Two places in a tape head need the same cross pin, 120 a year in all. Both span two steel plates, 6 mm thick, whose inner faces stand 92 mm apart. The plates have 5.5 mm holes on the pin's axis, and the pin also holds them at their distance.

In the first place a tape roller turns on two drawn-cup one-way clutches for a 10 mm shaft. Their needles run straight on the pin. In the second, a knife arm lands on three rubber rings, carried on sleeves over the pin at 18 mm pitch about its middle. The blow is estimated at 930 N in all and comes with every carton, some ten a minute.

The clutches decide the surface: their needles need a hard, smooth, round track of 10 mm. Ground shaft to h6 at about 60 HRC is sold that way, so I buy bar and work only its ends.

The knife's blow checks the strength. With 310 N at each ring, the moment at mid-span is 465 x 46 - 310 x 18 = 15.8 N m, which is about 160 MPa in a 10 mm bar. That is acceptable for repeated blows on a smooth pin. For the same reason, and for the needles, it has no grooves or flats.

The length is 92 mm, with square-faced ends, because the plates clamp against them. Each end is chamfered and tapped M5, 11 mm deep. Only the skin of such shaft is hard, so the core still takes a tap.

CAD program (CadQuery, mm):

```python
"""Clutch pin."""

import cadquery as cq

TAPER_HALF = 46
TAPER_PIN = 10
PITCH = {3: 0.5, 4: 0.7, 5: 0.8, 6: 1, 8: 1.25, 10: 1.5, 20: 2.5}


def thread_cutter(d, depth):
    core, floor = round(d - PITCH[d], 1), depth + 2.5 * PITCH[d]
    return (
        cq.Workplane("XZ")
        .polyline([
            (0, 0),
            (d / 2, 0),
            (d / 2, -depth),
            (core / 2, -depth),
            (core / 2, -floor),
            (0, -floor - 0.3 * core),
        ])
        .close()
        .revolve(360, (0, 0, 0), (0, 1, 0))
    )


def rod(d, length, edge=0.5):
    return cq.Workplane("XY").circle(d / 2).extrude(length).faces("<Z or >Z").edges().chamfer(edge)


def axle(length, d, thread=8, depth=18):
    """A round bar, tapped in both ends."""
    top = thread_cutter(thread, depth).translate((0, 0, length))
    bottom = thread_cutter(thread, depth).mirror("XY")
    return rod(d, length).cut(top).cut(bottom)


def make_clutch_pin():
    """Hardened and ground shaft, 10 h6 at 60 HRC: the one-way clutches' rollers run on one, and the other carries the knife's buffer."""
    return axle(2 * TAPER_HALF, TAPER_PIN, 5, 11)


result = make_clutch_pin()
```
